Four of these hold up the deck of a bench-top plate store, one near each corner. A robot arm reaches in between the two on the right.
- Distance from the base's upper face to the deck's underside: 367 mm.
- Positions from the tower's axis: (±160, ±177) mm.
- The base is 8 mm thick and the deck 10 mm. Both have a countersunk hole for an M6 x 20 screw on the post's axis.
- At least 335 mm must stay free between the two right-hand posts.
- Someone may lean on the tower with 150 N. Let the four posts take this alone, as a sideways force at the deck; with their ends held square, the deck may move 0.5 mm.
- In full view, wiped daily with 70% ethanol, 10 to 40 °C.
- 600 a year.

Sway decides the size here. Four 14 mm stainless rods with ends held square move 150 N x 367³ mm³ / (4 x 12 x 193,000 MPa x 1,886 mm⁴) = 0.42 mm. At 13 mm they would move 0.57 mm, and 14 mm aluminium would move 1.2 mm; both are over the limit. The 14 mm rods leave 354 - 14 = 340 mm for the arm.

Each post is a length of 303 bar, faced to 367 mm on the lathe, tapped and passivated. Stainless needs no paint that wiping could wear off. Flat, square ends matter, because the post stands on them and they set the deck's height.

Both ends have an M6 thread 14 mm deep. The screw enters 12 mm through the base and 10 mm through the deck, so neither one bottoms before it clamps. The end edges have 0.5 mm chamfers. Both ends are the same, so a post can't be fitted upside down.

The model, in CadQuery:

```python
"""Post."""

import cadquery as cq

PITCH = {3: 0.5, 4: 0.7, 5: 0.8, 6: 1, 8: 1, 10: 1.5}  # M8 is the fine thread, M8 x 1
FOOT_H = 3
BASE_T = 8
POST_D = 14
EDGE = 0.5
POST_THREAD = (6, 14)
WALL_H = 344
OVERHANG_T = 23
Z_BASE = FOOT_H + BASE_T
Z_OVERHANG = Z_BASE + WALL_H
Z_DECK = Z_OVERHANG + OVERHANG_T
POST_H = Z_DECK - Z_BASE


def tap(body, face, m, depth):
    """Blind thread; the core hole goes three pitches deeper."""
    return (
        body.faces(face)
        .workplane()
        .cboreHole(m - PITCH[m], m, depth, depth + 3 * PITCH[m])
    )


post = cq.Workplane("XY").circle(POST_D / 2).extrude(POST_H).edges("%CIRCLE").chamfer(EDGE)
for end in ("<Z", ">Z"):
    post = tap(post, end, *POST_THREAD)

result = post
```
